How can a ball bearing be held in a thin-walled hollow post? The post is 19.5 mm thick along the axle, with two 1.5 mm walls that each have a reamed 16 mm hole; between them only 17 mm is free in width. The bearing is 8 x 16 x 5 mm, with an inner ring 10.6 mm across, and an 8 mm axle passes right through. Counting from the post's wheel side, the wheel's near face is 22.4 mm away and needs part of that space for its hub. On the other side, a collar on the axle turns close to the post and may touch in an emergency. The worst load is about 180 N across the axle, from belt and wheel together. A year's robot takes eight.

The bearing is as wide as the post's holes, and with only 17 mm inside there is no room for a sleeve round it. So it sits outside the post, in a head 20 mm across and 6.5 mm long. That leaves a 2 mm wall round the bearing and 15.9 mm for the hub.

The shank is 16.05 mm across and is pressed through both walls. Held at two places 18 mm apart, it resists tipping far better than in one 1.5 mm wall.

Its 12.5 mm bore leaves a shoulder for the bearing's outer ring but clears the inner ring and axle. A tail stands 3.5 mm out of the far side, so that the collar can only meet a plain turned face.

It is turned from 6061-T6, with bearing seat and shank in one chucking to run true. Hard anodising resists wear at the tail's end face; both press seats are masked to keep their size, and so is the tail's outside, which has to pass through both holes first.

The model, in CadQuery:

```python
"""Bearing holder. Its head bears on the post at z = 0."""

import cadquery as cq

HEAD = 18
WALL = 1.5
POST_WIDTH = HEAD + WALL  # the post's thickness along the axle; HEAD is a size of the post, not of this holder
BEARING_D = 16
BEARING_WIDTH = 5
BEARING_GRIP = 0.01
HOLDER_D, HOLDER_HEAD, HOLDER_SEAT, HOLDER_GRIP, HOLDER_TAIL, HOLDER_BORE = 20, 6.5, 16, 0.05, 3.5, 12.5
BREAK = 0.4  # lead-in on bores and shaft ends

holder = (
    cq.Workplane("XY")
    .circle(HOLDER_D / 2)
    .extrude(HOLDER_HEAD)
    .faces("<Z")
    .workplane()
    .circle((HOLDER_SEAT + HOLDER_GRIP) / 2)
    .extrude(POST_WIDTH + HOLDER_TAIL)
    .faces(">Z")
    .workplane()
    .cboreHole(HOLDER_BORE, BEARING_D - BEARING_GRIP, BEARING_WIDTH)
    .faces("<Z or >Z")
    .edges()
    .chamfer(BREAK)
)

result = holder
```
